A contactor hooks over the top of a 35 mm DIN rail, and this part must catch the lower lip. It snaps in by hand and is pulled down 3 mm with a screwdriver, at no more than 15 N. It then returns by itself. It must survive a 60 N pull.

Datums are the rail's centreline and front face. The lip's edge is 17.5 mm below the centreline, and the lip is 1 or 1.5 mm thick.

The housing gives a channel 11.1 mm wide, with side grooves that reach 14.2 mm across, from 1.5 to 3.4 mm behind the rail face. A post 3 mm wide stands on its floor, which is level with the rail face, from 30.5 to 34 mm below the centreline. The post is 1.8 mm high at its upper end, where a shoulder 1 mm long widens it to 4.4 mm, and slopes backwards at 45° to a height of 4.4 mm. Two stops, 1.2 mm high, have their upper faces 22 mm below the centreline, 3.5 to 6.1 mm either side of the middle. The housing's foot is 7 mm deep here and ends at 36 mm; the body in front of it ends at 42.5 mm. Yearly need: 300,000.

Acetal slides well and bends far without staying bent, so latch and spring can be one moulding.

Off the rail the tip lies 15.3 mm below the centreline. On the rail a wedge on the front face rests against the lip, and the tip reaches about 1.5 mm behind it. A 3 mm pull leaves it 0.8 mm clear. A sloping back lets the rail push the latch aside.

The spring is a wavy strip, 0.8 × 4 mm, with four legs. It stands on the post and pushes the latch up. I estimate 8 N at full pull, still to be tested. A cross bar overlaps the post by 0.7 mm: it clicks over the post at assembly and then stops the latch's upward travel. Wings run in the side grooves.

At 3 mm the wedge meets the two stops, so a harder pull bypasses the spring. The screwdriver's eye is 6.6 mm wide, with a lower bar 1.6 × 2.3 mm. With 60 N from a 4 mm blade, the bar sees 45 MPa if its ends are rigid and 70 MPa if they give, so this needs a test.

The part in CadQuery (millimetres):

```python
"""Rail latch."""

import math

import cadquery as cq

DRAFT = 0.5
LATCH_W = 10.6
LATCH_FACE = -1.8
LATCH_BACK = -6.9
LATCH_TIP = -15.3
LATCH_END = -42.3
LATCH_WINDOW = 6.6
LATCH_ROOM = -19
POST_TOP = -30.5
POST_END = -34
POST_H = 4.4
WING_X = 6.7
WING_TOP = -17.6
WING_T = 1.3
BARB = 0.7
WAVES, WAVE_W, EYE_BAR = 2, 4, 1.6
WAVE_T, WAVE_R, WAVE_LEAN, WAVE_FRONT, PRELOAD = 0.8, 0.6, 0.4, -0.6, 0.05  # 2.5 N a mm; the rail's lip loads it by 0.3 to 0.8 more, the full pull to 8 N and 3.2% strain
ENDS = (1, -1)


def block(y, w, h, z0, z1, r=0, draft=DRAFT):
    """A pad or pocket, w x h at z0, that narrows by the draft toward z1."""
    plane = cq.Plane(origin=(0, y, z0), xDir=(1, 0, 0), normal=(0, 0, z1 - z0))
    outline = cq.Sketch().rect(w, h)
    if r:
        outline = outline.vertices().fillet(r).reset()
    return cq.Workplane(plane).placeSketch(outline).extrude(abs(z1 - z0), taper=draft)


def left(d):
    return cq.Vector(-d.y, d.x, 0)


def folded(plane, corners, t, radius, width):
    """Strip along a middle line, with an inside radius for each bend."""
    points = [cq.Vector(x, y, 0) for x, y in corners]
    middle = radius + t / 2
    bends = []
    for a, b, c in zip(points, points[1:], points[2:]):
        u, v = (b - a).normalized(), (c - b).normalized()
        turn = math.copysign(1, u.cross(v).z)
        inward = (v - u).normalized()
        centre = b + inward * (middle / math.cos(u.getAngle(v) / 2))
        bends.append((centre, turn, [left(u) * turn, inward, left(v) * turn]))

    first = left((points[1] - points[0]).normalized()) * (t / 2)
    last = left((points[-1] - points[-2]).normalized()) * (t / 2)
    start = points[0] + first
    section = cq.Workplane(plane).moveTo(start.x, start.y)
    # out along one side of the strip, back along the other
    for side, stops in ((1, (points[-1] + last, points[-1] - last)), (-1, (points[0] - first,))):
        for centre, turn, normals in bends[::side]:
            p, m, q = [centre - n * (middle - side * turn * t / 2) for n in normals[::side]]
            section = section.lineTo(p.x, p.y).threePointArc((m.x, m.y), (q.x, q.y))
        for stop in stops:
            section = section.lineTo(stop.x, stop.y)
    return section.close().extrude(width / 2, both=True)


WAVE_END, WAVE_BACK = POST_TOP - PRELOAD, LATCH_BACK + WAVE_T / 2
WAVE_LEGS = [LATCH_ROOM + (POST_TOP - LATCH_ROOM) * (k + 0.5) / (2 * WAVES) for k in range(2 * WAVES)]
WAVE_LINE = [
    (LATCH_ROOM + 0.5, WAVE_FRONT),
    *[(y + end * WAVE_LEAN / 2, z) for k, y in enumerate(WAVE_LEGS) for end, z in zip(ENDS, (WAVE_FRONT, WAVE_BACK)[::(-1) ** k])],
    (WAVE_END, WAVE_FRONT),
]

eye = POST_END - 1.8

# ramp for the rail's lip; the eye is thin, and its cross bar clicks over the post
profile = (
    cq.Workplane("YZ")
    .polyline([
        (LATCH_TIP - 0.4, LATCH_FACE),
        (POST_END + 2, LATCH_FACE),
        (POST_END + 0.5, BARB - POST_H),
        (POST_END - 0.4, BARB - POST_H),
        (eye, -POST_H - 0.2),
        (LATCH_END - 1, -POST_H - 0.2),
        (LATCH_END - 1, LATCH_BACK),
        (LATCH_TIP - 2.9, LATCH_BACK),
        (LATCH_TIP, LATCH_FACE - 0.8),
        (LATCH_TIP, LATCH_FACE - 0.3),
    ])
    .close()
    .extrude(LATCH_W, both=True)
)

# the spring drives this wedge against the rail's lip; its front skids on the housing
wedge = (
    cq.Workplane("YZ")
    .polyline([
        (LATCH_TIP - 1.3, LATCH_FACE),
        (LATCH_TIP - 2.2, -0.1),
        (LATCH_ROOM, -0.1),
        (LATCH_ROOM, LATCH_FACE),
    ])
    .close()
    .extrude(LATCH_W / 2 - 0.5, both=True)
)

# wings, whose ends stand out as ears
wing = block((WING_TOP + POST_TOP) / 2, 2, WING_TOP - POST_TOP, LATCH_FACE, LATCH_FACE - WING_T)

# wavy spring, drawn free; its foot bears on the post
spring = folded("YZ", WAVE_LINE, WAVE_T, WAVE_R, WAVE_W)

latch = (
    block((LATCH_TIP + 5 + LATCH_END) / 2, LATCH_W, LATCH_TIP + 5 - LATCH_END, LATCH_FACE, LATCH_BACK, r=2.5)
    .intersect(profile)
    .cut(block((LATCH_ROOM + POST_END) / 2, LATCH_WINDOW, LATCH_ROOM - POST_END + 0.06, LATCH_BACK, LATCH_FACE))
    .cut(block((eye + LATCH_END + EYE_BAR) / 2, LATCH_WINDOW, eye - LATCH_END - EYE_BAR, LATCH_BACK, LATCH_FACE))
    .union(wedge)
    .union(wing.translate((WING_X - 1, 0, 0)))
    .union(wing.translate((1 - WING_X, 0, 0)))
    .union(spring)
)

result = latch
```
